We need the outer cover of a field robot, closing roof and both flanks in one go. Datum: floor midway between the wheels; x across, y rearward, z up, in mm.

It stands on frame tubes whose tops lie at z 170.5 and whose outer faces are at x ±126. It runs from y -298 to 327, where ribs and end pieces close it. Cables inside reach z 392.5. The tyres' inner faces turn at x ±130.5.

On each flank a chain cover, outer face at x ±123.5, must stay reachable. It fills a trapezoid that is centred on y 14.5, with its top edge 197.5 long at z 276.5 and flanks at 39°; overlap it by about 5.

Two roof rails carry 150 N together. Each has four M5 studs with weld collars 6.5 across and 1 high, at x ±58, y -248, -73, 102 and 277.

Rain, sun, knocks. 60 a year.

A single sheet without roof seams keeps rain out best. I take 2 mm 5052-H32, which bends well and resists weather, cut it flat with all openings and roll both shoulders.

At 252 mm wide the walls stand flush with the frame tubes and 4.5 mm inside the tyres. The roof's top is at z 398, so its inner face clears the cables by 3.5 mm. The shoulders are R50 outside, a radius that can be rolled without a special die.

Each side opening is 194 mm long at z 271.5 with 39° flanks, which overlaps the chain cover by 5 mm. Above it 126.5 mm of wall remains. With 150 N at mid-length, 23 N m over both walls is only about 2 MPa.

The rail studs pass through 7 mm holes. These clear the 6.5 mm weld collars, which sink into the sheet so that the rails lie flat. The holes would let rain in round the studs, so each rail is laid on a bed of sealant that shuts them.

The model, in build123d:

```python
"""Hood."""

import math
from build123d import *

WIDTH, FRONT, REAR, ROOF_Z, HOOD_R, HOOD_T = 252, -298, 327, 398, 50, 2
LENGTH, MIDDLE = REAR - FRONT, (FRONT + REAR) / 2
NOTCH_L, NOTCH_Z, NOTCH_ANGLE = 194, 271.5, 39  # the opening over each chain cover
RAIL_X = 58
STUDS, STUD_PITCH, STUD_HOLE = 4, 175, 7
TUBE, FRAME_Z = 25, 145.5
SILL_Z = FRAME_Z + TUBE


def both_ways(half):
    """A line that is given from the middle outward, with its mirror image before it."""
    return [(-a, b) for a, b in reversed(half)] + list(half)


def beside(line, distance):
    """The corners of a line that runs at this distance to the left of another."""
    points = [Vector(*p) for p in line]
    lefts = [(b - a).normalized().rotate(Axis.Z, 90) for a, b in zip(points, points[1:])]
    return [p + (m + n) * (distance / (1 + m.dot(n))) for p, m, n in zip(points, lefts[:1] + lefts, lefts + lefts[-1:])]


def strip(line, thickness, radius):
    """The section of a bent strip round its middle line; radius is inside the bends."""
    left, right = beside(line, thickness / 2), beside(line, -thickness / 2)
    with BuildSketch() as section:
        Polygon(*right, *reversed(left), align=None)
        for k in range(1, len(line) - 1):
            turns_left = (left[k] - left[k - 1]).cross(left[k + 1] - left[k]).Z > 0
            for corner, inside in ((left[k], turns_left), (right[k], not turns_left)):
                fillet(section.vertices().sort_by_distance(corner)[0], radius if inside else radius + thickness)
    return section.sketch


def notch_outline(lap, bottom):
    """The hood's side opening, grown by lap, from this height up."""
    top = NOTCH_L / 2 + lap * math.tan(math.radians(NOTCH_ANGLE / 2))
    foot = top + (NOTCH_Z + lap - bottom) / math.tan(math.radians(NOTCH_ANGLE))
    return [(MIDDLE - foot, bottom), (MIDDLE + foot, bottom), (MIDDLE + top, NOTCH_Z + lap), (MIDDLE - top, NOTCH_Z + lap)]


HOOD_LINE = both_ways([((WIDTH - HOOD_T) / 2, ROOF_Z - HOOD_T / 2), ((WIDTH - HOOD_T) / 2, SILL_Z)])
STUD_PLACES = [(x, MIDDLE + (k - (STUDS - 1) / 2) * STUD_PITCH) for x in (RAIL_X, -RAIL_X) for k in range(STUDS)]

with BuildPart() as hood:
    with BuildSketch(Plane.XZ.offset(-FRONT)):
        add(strip(HOOD_LINE, HOOD_T, HOOD_R - HOOD_T))
    extrude(amount=-LENGTH)
    with BuildSketch(Plane.YZ):
        Polygon(*notch_outline(0, SILL_Z), align=None)
    extrude(amount=WIDTH, both=True, mode=Mode.SUBTRACT)
    with BuildSketch(Plane.XY.offset(ROOF_Z)):
        with Locations(*STUD_PLACES):
            Circle(STUD_HOLE / 2)  # under the rails
    extrude(amount=-HOOD_T, mode=Mode.SUBTRACT)

result = hood.part
```
